In a home battery, 200 A must pass continuously from the last cell's plus post to the main fuse, at no more than 2.5 A/mm² between the joints and in still indoor air. From the centre of the post's upright front face, which carries an M6 stud, the fuse's forward-pointing M8 stud and its seat lie 140.25 mm up and 144.2 mm back, in the same vertical plane; its nut, on an 18 mm washer, is tightened from the front, and the frame's tolerance shifts the studs sideways and in height. On the way are a steel plate 38.5 to 62.5 mm up and 0.6 mm behind the post's face, a circuit board with plugs, its top 75.5 mm up, and the front cover's lining 33.8 mm ahead; the conductor stands at up to 58.4 V with no fuse before it, and 2,000 are needed a year.

Post and fuse stud share one vertical plane, so a straight strip with four parallel bends joins them. It is laser-cut from copper ETP, 30 × 3 mm: 200 / 90 = 2.2 A/mm². At 2 mm thick it would run at 3.3. Over about 0.30 m it loses 0.0175 × 0.30 / 90 × 200² = 2.3 W.

Straight up from the post, the bar would pass 0.6 mm from the steel plate. A 12 mm crank, finished 33 mm up, makes that 12.6 mm and still leaves 18.8 mm to the cover's lining. The level run leaves 34.8 mm above the board for its plugs. Its top lies 27 mm below the fuse stud, which leaves room for a socket on the nut.

The 6.6 × 9.6 mm slot at the post lies across the bar and takes up sideways error. The 9 × 13 mm slot at the fuse stands upright and takes up height.

No fuse would clear a short from this bar to the minus side, so 0.3 mm of epoxy covers it. Only the faces clamped at the two studs and the walls of the slots are masked, and these stay tinned. Coated walls would narrow the 6.6 mm slot to 6.0 mm and leave the M6 stud no play.

The part in build123d (millimetres):

```python
"""Positive bar. From the last cell's post over the board to the fuse."""

from build123d import *

DEPTH = 260
SHEET = 1.5
CLEAR = {3: 3.4, 4: 4.5, 6: 6.6, 8: 9}  # clearance hole by thread
SLOT = {4: 7, 6: 9.6, 8: 13}  # length of a slot that takes up the frame's tolerance, by thread
CASTOR_H = 70
FLOOR_Z = CASTOR_H + SHEET
BACK_Y = DEPTH / 2
STEP_Y = 75
STIFFENER = (370, 60, 6)
CELL_T = 71.7
CELL_H = 204.6
POLE_H = 2.6
ROWS = 8
LINER = 0.5
PAD_FITTED = 2.1
PITCH = CELL_T + LINER + 2 * PAD_FITTED
DECK_H = 24
DECK_Z = FLOOR_Z + STIFFENER[2] + DECK_H
STACK_H = ROWS * PITCH + LINER
STACK_Z = DECK_Z + STACK_H / 2
ROW_Z = [STACK_Z + (row - (ROWS - 1) / 2) * PITCH for row in range(ROWS)]
RIB_H = 15
BAY_BACK = BACK_Y - SHEET - RIB_H
POLE_Y = BAY_BACK - LINER - CELL_H - POLE_H
BAR_W, BAR_T, BAR_END = 30, 3, 14
CRANK = [(0, -BAR_END), (0, 20), (-12, 32)]  # from the post outward, clear of the pressure plate
PANEL_Z = 815
HOLDER_H = 17
NUT_H = 8
SEAT_Y = STEP_Y - HOLDER_H - NUT_H  # plane of the fuse stud's seat, on which the bar's rear face lies


def folded(points, t, r=None):
    """Section of a folded sheet: the metal lies left of the line through the points; r is the inside radius."""
    corners = [Vector(p) for p in points]
    with BuildSketch() as section:
        with BuildLine():
            Polyline(corners)
            offset(amount=t, side=Side.LEFT, kind=Kind.INTERSECTION)
        make_face()
        for a, b, c in zip(corners, corners[1:], corners[2:]):
            outside = (b - a).cross(c - b).Z > 0
            near, far = section.vertices().sort_by_distance(b)[:2]
            for vertex, more in ((near, outside), (far, not outside)):
                fillet(section.vertices().sort_by_distance(vertex)[0], (r or t) + t * more)
    return section.sketch


def make_main_bar(points, *slots):
    """A bar folded along points (y, z), with slots (place, thread): across the bar on a cell's M6 stud, along it elsewhere."""
    with BuildPart() as bar:
        with BuildSketch(Plane.YZ):
            add(folded(points, BAR_T))
        extrude(amount=BAR_W / 2, both=True)
        for place, d in slots:
            with BuildSketch(place):
                SlotOverall(SLOT[d], CLEAR[d], rotation=0 if d == 6 else 90)
            extrude(amount=BAR_T, mode=Mode.SUBTRACT)
    return bar.part


def front(x, y, z):
    return Location((x, y, z), (90, 0, 0))


y, z = SEAT_Y - POLE_Y, PANEL_Z - ROW_Z[-1]
bridge = z - 30

result = make_main_bar([*CRANK, (CRANK[-1][0], bridge), (y, bridge), (y, z + BAR_END)], (front(0, 0, 0), 6), (front(0, y, z), 8))
```
